A transformer's neutral bushing has two porcelain pieces, one above the steel cover and one below it, drawn together by a stem. This part lies between the cover and the lower piece, in the oil.

Depths count from the cover's top face.

- Cover: 6 mm thick, with a 28 mm hole.
- Lower porcelain: a flat top 50 mm across, with a socket 28 mm wide and 14 mm deep.
- Upper porcelain: a 25 mm spigot comes down through the hole into that socket and ends at 20 mm.
- The two porcelains must not touch end to end, or the upper one's rubber gasket would not be squeezed.
- The lower porcelain must not bear on bare steel.
- No sealing is needed, as there is oil on both sides.
- Mineral oil, up to about 100 °C, for decades.
- 600 a year.

Without this pad the socket's floor would lie at 6 + 14 = 20 mm, exactly where the spigot ends. The porcelains would meet, and the stem's pull would go through them instead of into the gasket. A pad 2 mm thick lowers the floor to 22 mm and leaves a 2 mm gap.

It also spreads the pressure between fired porcelain and steel, so that no high spot carries it alone. Pressboard is soft enough for that and is at home in hot transformer oil. Rubber would offer a seal that nobody needs here.

The outside is 50 mm, to support the whole top of the lower porcelain. The bore is 26 mm, which slips over the 25 mm spigot and keeps the pad centred.

It is a flat ring, so I have it cut from board with a steel-rule die. That tool is cheap enough for 600 pieces a year.

The model, in CadQuery:

```python
"""Neutral pad. Its underside is on z = 0, which lies 8 mm below the cover's top face; z points up."""

import cadquery as cq

NEUTRAL = dict(stem=12, hole=28, foot_r=26, foot_z=14, waist_r=16.5, cap_r=18, top=47, cap_top=71, stem_top=120, inner_r=25,
               flag_z=84, barrel_h=39, plate=54, plate_z=49, plate_y=11, eyes=26, eye=12, tie_z=80.5, pitch=1.75, threads=(45, 54), key=(3, 20))
LV_PAD_T = 2
outside = 2 * NEUTRAL["inner_r"]
bore = NEUTRAL["hole"] - 2
height = LV_PAD_T

result = cq.Workplane("XY").circle(outside / 2).circle(bore / 2).extrude(height)
```
